Two sheet metal covers of a robot meet at a corner. The front one ends in an upright wall, and the top of the rear one slides up to it from behind. A small piece inside the corner, one on each side, must tie them together. It stays on the front cover when the rear one is taken off for service.

- Datum: the corner between the wall's rear face and the underside of the rear cover's top, at 90°.
- Both sheets are 2 mm aluminium.
- The wall has a 4.5 mm hole, 24 below the corner.
- The top has a 4.5 mm hole, 22 behind the corner.
- Screws go in from outside, and nobody can hold a nut within.
- Load: 150 N down at the top hole, from a hand on the cover.
- Rain gets in. The joint is opened at every service.
- 200 a year.

Nobody can reach a nut, so the piece carries its own threads. They are used at every service, which speaks for steel rather than aluminium. S235 plate 4 mm thick gives an M4 thread more than five turns without an insert. A screw 6 mm long passes the 2 mm sheet and ends flush with the thread.

The shape is a bent angle 30 wide, with legs of 32 and 34 mm. Each leg runs 10 mm past its hole. The bend's outer radius of 8 stays out of the corner, so both legs lie flat on their sheets.

A hand's 150 N, 22 mm from the wall, gives 3.3 N m. Beside the wall's screw, where 26 × 4 is left, that is 48 MPa, so the thread sets the thickness and not the load. The piece is laser-cut, bent and tapped, then zinc plated against the rain.

The part in FreeCAD (millimetres):

```python
"""Hood angle. Ties the rear cover's top to the front cover's wall.

X runs along the corner, Y to the rear and Z up. The brief's corner lies at y = -28, z = 605.
"""

import math
import FreeCAD as App
import Part
from FreeCAD import Vector

BRACKET_T = 4
SHELL_T = 2
REAR_TOP = 607
BULKHEAD_Y = -30
HOOD_SCREW_Z = 581
HOOD_SCREW_Y = -6


def bent(end_y, end_z, y, z, t, x):
    """The section of a bent sheet at x, with its outer corner at (y, z); the inside radius is one thickness."""
    r = t
    cy, cz = y + t + r, z - t - r
    c = math.sqrt(0.5)
    outer = Part.Arc(Vector(x, cy, z), Vector(x, cy - (r + t) * c, cz + (r + t) * c), Vector(x, y, cz))
    inner = Part.Arc(Vector(x, y + t, cz), Vector(x, cy - r * c, cz + r * c), Vector(x, cy, z - t))
    foot = Part.makePolygon([Vector(x, y, cz), Vector(x, y, end_z), Vector(x, y + t, end_z), Vector(x, y + t, cz)])
    top = Part.makePolygon([Vector(x, cy, z - t), Vector(x, end_y, z - t), Vector(x, end_y, z), Vector(x, cy, z)])
    return Part.Face(Part.Wire([outer.toShape()] + foot.Edges + [inner.toShape()] + top.Edges))


y, z = BULKHEAD_Y + SHELL_T, REAR_TOP - SHELL_T
part = bent(HOOD_SCREW_Y + 10, HOOD_SCREW_Z - 10, y, z, BRACKET_T, -15).extrude(Vector(30, 0, 0))
part = part.cut(Part.makeCylinder(4 / 2, BRACKET_T, Vector(0, HOOD_SCREW_Y, z), Vector(0, 0, -1)))
part = part.cut(Part.makeCylinder(4 / 2, BRACKET_T, Vector(0, y, HOOD_SCREW_Z), Vector(0, 1, 0)))

result = part
Part.show(result)
```
